Upholstered car seats are gripped between two jaws, and this part is what touches the trim. It is fixed to a steel wall 6.35 mm thick with M6 x 20 screws from behind. From the pad's centre, the wall's holes lie 50 mm to either side, at 25 mm below and 40 mm above. The jaws swing, so the pad meets narrow or wide seats up to about 5° askew. It normally presses with 400 N, and with 1.6 kN if a regulator fails. Nothing may mark or snag the cloth, and no metal may reach the face. Forty pads are needed each year.

Acetal is smooth, doesn't stain trim and holds a thread, so it needs no inserts. Forty a year don't repay a mould, and the pads are milled from 25.4 mm plate.

The pad is 150 x 125 mm, large enough to keep the pressure near 0.03 MPa. A seat met at 5° touches an edge first, so the face's rim is rounded to a 10 mm radius all the way round, and the outline's corners to 12 mm.

The screws reach 13.7 mm into the pad. The threads are 16 mm deep and their core holes 19 mm, which leaves 6.4 mm of plastic between the holes and the face. That is why the plate isn't thinner.

The part in CadQuery (millimetres):

```python
"""Jaw pad."""

import cadquery as cq

PITCH = {5: 0.8, 6: 1, 8: 1.25, 10: 1.5, 12: 1.75, 16: 2, 20: 2.5}
TAP_DRILL = {5: 4.2, 6: 5, 8: 6.8, 10: 8.5, 12: 10.2, 16: 14}
JAW_PAD_T, JAW_PAD_WIDE, JAW_PAD_HIGH, JAW_PAD_R, JAW_PAD_SCREW, JAW_PAD_TAPPED = 25.4, 150, 125, 12, 6, 16
JAW_PAD_EDGE = 10  # radius round its face, which meets a narrow or wide seat 5 degrees askew
JAW_PAD_SCREWS = [(x, y) for x in (-50, 50) for y in (-25, 40)]


def drill_depth(thread, depth):
    return depth + 3 * PITCH[thread]


def blind_thread(points, thread, depth):
    """A tapped hole with its core hole, up from the XY plane at each of the points."""
    holes = cq.Workplane("XY").pushPoints(points)
    core = holes.circle(TAP_DRILL[thread] / 2).extrude(drill_depth(thread, depth))
    return cq.Workplane("XY").pushPoints(points).circle(thread / 2).extrude(depth).union(core)


pad = (
    cq.Workplane("XY")
    .box(JAW_PAD_WIDE, JAW_PAD_HIGH, JAW_PAD_T, centered=(True, True, False))
    .edges("|Z")
    .fillet(JAW_PAD_R)
    .faces(">Z")
    .edges()
    .fillet(JAW_PAD_EDGE)
    .cut(blind_thread(JAW_PAD_SCREWS, JAW_PAD_SCREW, JAW_PAD_TAPPED))
)

result = pad
```
